- The moving wall of a 3/4 inch gas valve: it shuts the seat and keeps the gas from the outside. A manifold has two such valves, one worked by hand and one by air.
- Datum: the body's ledge, in a pocket 38 wide. The ledge is open inside 35. A bonnet clamps the rim onto it.
- A button 17.9 across, with a face crowned by 0.45, pushes from above by 1 mm. Nothing pulls it back but this part.
- The plastic seat below has a 13 bore, and its top is 0.34 above the datum. When open, the middle of the diaphragm's underside stands 1.0 above the datum.
- Round the button, the bonnet's hollow face backs the open diaphragm out to 35.
- Silane, phosphine or NF3 at up to 10 bar, proof at 15, and full vacuum. Helium leakage 1e-9 atm cc/s at most.
- 400 a year.

This part has to seal, flex and spring back, so it is a single domed foil without a hole. It is cut from 301 spring strip and crowned in a die. With no stem through it, the clamped rim is the only way out for gas.

- **Dome:** 1.1 high over the free 35. That is 0.1 more than its open height, so it always presses on the button and follows it up. It must also lift against full vacuum, which pulls with 96 N (0.1 MPa x 962 mm2); that is to be tested.
- **Thickness:** 0.2. A thicker foil is strained more by the 1 mm stroke, and a thinner one more by the gas where neither button nor bonnet backs it. The estimate for the shut valve at 10 bar is 720 MPa against a yield of 965, still to be tested.
- **Rim:** flat from 35 to 37.8. It drops into the 38 pocket with 0.1 of play all round and gives the bonnet 1.4 to clamp.

CAD program (OpenSCAD, mm):

```openscad
// Main valve diaphragm. z = 0 is the valve's flow axis, 26 below the body's ledge.

$fn = 192;

SLIP = 0.1;

cavity = 38;    // the width of the body's pocket
chamber = 35;   // the diaphragm's free width
ledge = 26;     // the height of its rim
foil = 0.2;     // its thickness
preload = 0.1;  // how much higher its dome is formed than it sits open
lead = 1;       // the stem's thread
turns = 1;      // its turns from open to shut

stroke = lead * turns;
rim_z = ledge + foil;  // the top of the diaphragm's rim

rise = stroke + preload;  // the dome's height above its rim
dome_r = (pow(chamber / 2, 2) + pow(rise, 2)) / (2 * rise);
dome_angle = asin(chamber / 2 / dome_r);
steps = 32;

// A point on the dome over a rim at z, from the crown (i = 0) to the rim (i = steps).
function domed(z, i) =
    let (a = dome_angle * i / steps)
    [dome_r * sin(a), z + rise - dome_r * (1 - cos(a))];

module diaphragm() {
    r = cavity / 2 - SLIP;
    rotate_extrude()
        polygon(concat(
            [for (i = [0 : steps]) domed(rim_z, i)],
            [[r, rim_z], [r, ledge]],
            [for (i = [steps : -1 : 0]) domed(ledge, i)]
        ));
}

diaphragm();
```
